Heat from a sealed electronics box on a field robot passes through its 2 mm aluminium rear wall. Outside, a cooler must give it to the air.

- Heat: 150 W, with the cooler's base at most 10 K over the air.
- Two 120 mm fans, 26 mm thick, blow onto it. Their centres are 63 mm to each side of the wall's middle and 145 mm above the box's underside; screw holes on a 105 mm square, M4.
- It is bonded to the flat wall and also held by six M4 screws into a part inside, at ±10 mm from the middle and 45, 140 and 235 mm high.
- Room: 500 mm wide, 290 mm high, and 100 mm behind the wall with the fans on.
- Rain, dust and hands reach it.
- 45 a year.

To shed 150 W at 10 K I need 15 W/K. With about 27 W/m²K under the fans, that takes at least 0.56 m². The cooler has fins 1 mm thick and 30 mm tall at 5.25 mm pitch on a 6 mm base, 253 mm wide and 227 mm high. Its 0.66 m² should pass 18 W/K, so the rise is about 8 K; this is still to be measured.

Skiving cuts such fins from solid 6063, and 45 pieces a year do not justify an extrusion die. The fins stand upright, so rain and dust fall through.

The pitch is chosen so that fins fall exactly on the fans' screw lines, ±10.5 and ±115.5 mm. Those four fins are milled away. The lanes pass the long fan screws and also the heads of the six wall screws. Fan threads are tapped in the base.

With the fans it stands 62 mm off the wall. Fin edges are broken for the hand, and the part is anodised.

The model, in FreeCAD:

```python
"""Outer cooler."""

import FreeCAD as App
import Part
from FreeCAD import Vector

CLEAR = {3: 3.4, 4: 4.5, 5: 5.5, 6: 6.6, 8: 9, 10: 11, 16: 17}
STRIP_SPAN = (34, 261)
RIVET_X = 10
RIVET_ZS = (45, 140, 235)
COOLER_FINS, COOLER_PITCH, COOLER_FIN, COOLER_H, COOLER_BASE = 49, 5.25, 1, 36, 6  # COOLER_H includes the base
FAN_HOLES = 105
FAN_XS = (-63, 63)
FAN_Z = 145
SIDES, THROUGH = (-1, 1), 1000


def corners(w, h, x=0, y=0):
    return [(x + i * w / 2, y + j * h / 2) for i in SIDES for j in SIDES]


def holes(spots, d, depth=THROUGH):
    return [Part.makeCylinder(d / 2, depth, Vector(x, 0, z), Vector(0, 1, 0)) for x, z in spots]


WALL_RIVETS = [(RIVET_X, z) for z in RIVET_ZS]
STRIP_RIVETS = [(side * x, z) for x, z in WALL_RIVETS for side in SIDES]
FAN_SCREWS = [spot for x in FAN_XS for spot in corners(FAN_HOLES, FAN_HOLES, x, FAN_Z)]
COOLER_LANES = sorted({x for x, _ in FAN_SCREWS})


def finned_section(xs, fin, high, base):
    """A heat sink's profile; its flat side lies on y = 0."""
    points = []
    for x in xs:
        left, right = x - fin / 2, x + fin / 2
        points += [(left, base), (left, high), (right, high), (right, base)]
    # The outermost fins are flush with the ends of the base
    points[0] = (points[0][0], 0)
    points[-1] = (points[-1][0], 0)
    points.append(points[0])
    return Part.Face(Part.makePolygon([Vector(x, y, 0) for x, y in points]))


def cooler_section():
    """One fin is milled away along each row of screws."""
    xs = [(i - (COOLER_FINS - 1) / 2) * COOLER_PITCH for i in range(COOLER_FINS)]
    xs = [x for x in xs if all(abs(x - lane) > COOLER_PITCH / 2 for lane in COOLER_LANES)]
    return finned_section(xs, COOLER_FIN, COOLER_H, COOLER_BASE)


def cooler(*patterns):
    section = cooler_section().translated(Vector(0, 0, STRIP_SPAN[0]))
    part = section.extrude(Vector(0, 0, STRIP_SPAN[1] - STRIP_SPAN[0]))
    for spots, d in patterns:
        part = part.cut(holes(spots, d))
    return part


result = cooler((STRIP_RIVETS, CLEAR[4]), (FAN_SCREWS, 4))
Part.show(result)
```
